The charging opening in a vehicle's side needs a cover that staff open every shift by hand and cannot lose.

Measure from the opening's centre on the outer face of the 2 mm steel wall. The opening is 72 long and 22 high with 3 mm corners. A 6 mm hole, 46 ahead of the centre, is there to keep the opened cover on the vehicle. The wall is flat until 56 ahead of the centre and then curves away. The charging socket's face lies 12 behind the wall's inner face.

It should keep dust and fingers out; it need not be watertight. It must close with a push, stay shut over floor joints and open with a fingernail. Indoor use, 120 a year.

Snap, hinge and cover can be one piece if it is soft. I press it in EPDM in a simple two-plate mould, which is affordable at 120 a year; the small undercuts strip out of the core.

A hollow plug, 6 deep, fills the opening and stays 8 short of the socket. Near the opening end two beads, each 16 long, stand 0.4 proud behind the wall. They are ramped both ways, so they snap in and pull out.

The flange is 3 thick and 94 x 28. It laps the opening by 3 above and below and ends 55 ahead of the centre, just before the wall curves. At the rear a tab reaches 8 further, with 1.5 of gap beneath for a fingernail.

At the front a 6 mm stud with an 8.5 mm barbed head goes through the small hole. The opened cover hangs on it.

CAD program (build123d, mm):

```python
"""Port cover. Rubber bung of the charge opening, with a tab at its rear end and a stud at its front end; its flange lies on z = 0.
The origin is the flange's middle, 8 ahead of the opening's centre; x points to the rear, y up and z out of the wall.
Names that end in _Y are places along the vehicle, counted toward the rear."""

from build123d import *

SKIN_T = 2
COVER_Y, COVER_L, COVER_H, COVER_R, COVER_T = -322, 94, 28, 6, 3
TAB_W, TAB_OUT, TAB_GAP = 16, 8, 1.5  # a fingernail goes under the tab
PORT_Y = -314
PORT_L = 72
PORT_H = 22
PORT_R = 3
PORT_BEAD, BEAD_L, PORT_DEEP = 0.4, 16, 6
ANCHOR_Y, ANCHOR_D, ANCHOR_HEAD = -360, 6, 8.5  # the opened cover hangs on this stud
SIDES = (1, -1)
DOWN = (Align.CENTER, Align.CENTER, Align.MAX)

neck, middle, side = SKIN_T + 0.2, PORT_Y - COVER_Y, PORT_H / 2
with BuildPart() as cover:
    with BuildSketch():
        RectangleRounded(COVER_L, COVER_H, COVER_R)
        with Locations((COVER_L / 2 + TAB_OUT - TAB_W, 0)):
            SlotOverall(2 * TAB_W, TAB_W)
    extrude(amount=COVER_T, taper=3)
    fillet(cover.edges().group_by(Axis.Z)[-1], 1)
    with Locations((COVER_L / 2, 0)):
        Box(TAB_W, COVER_H, TAB_GAP, align=(Align.MIN, Align.CENTER, Align.MIN), mode=Mode.SUBTRACT)
    with BuildSketch():
        with Locations((middle, 0)):
            RectangleRounded(PORT_L, PORT_H, PORT_R)
    extrude(amount=-PORT_DEEP, taper=2)
    with BuildSketch(Plane.YZ.offset(middle + PORT_L / 2 - 2 * PORT_R)):  # two short beads, ramped both ways
        for s in SIDES:
            Polygon(*[(s * y, z) for y, z in ((side - 1, -neck), (side - 0.1, -neck), (side + PORT_BEAD, -neck - 0.5), (side - 1, -PORT_DEEP))][::-s], align=None)
    extrude(amount=-BEAD_L)
    with BuildSketch(Plane.XY.offset(-PORT_DEEP)):
        with Locations((middle, 0)):
            RectangleRounded(PORT_L - 5, PORT_H - 5, 2)
    extrude(amount=PORT_DEEP, taper=3, mode=Mode.SUBTRACT)
    with Locations((ANCHOR_Y - COVER_Y, 0)):
        Cylinder(ANCHOR_D / 2, neck, align=DOWN)
        with Locations((0, 0, -neck)):
            Cone(ANCHOR_D / 3, ANCHOR_HEAD / 2, PORT_DEEP - neck, align=DOWN)

result = cover.part
```
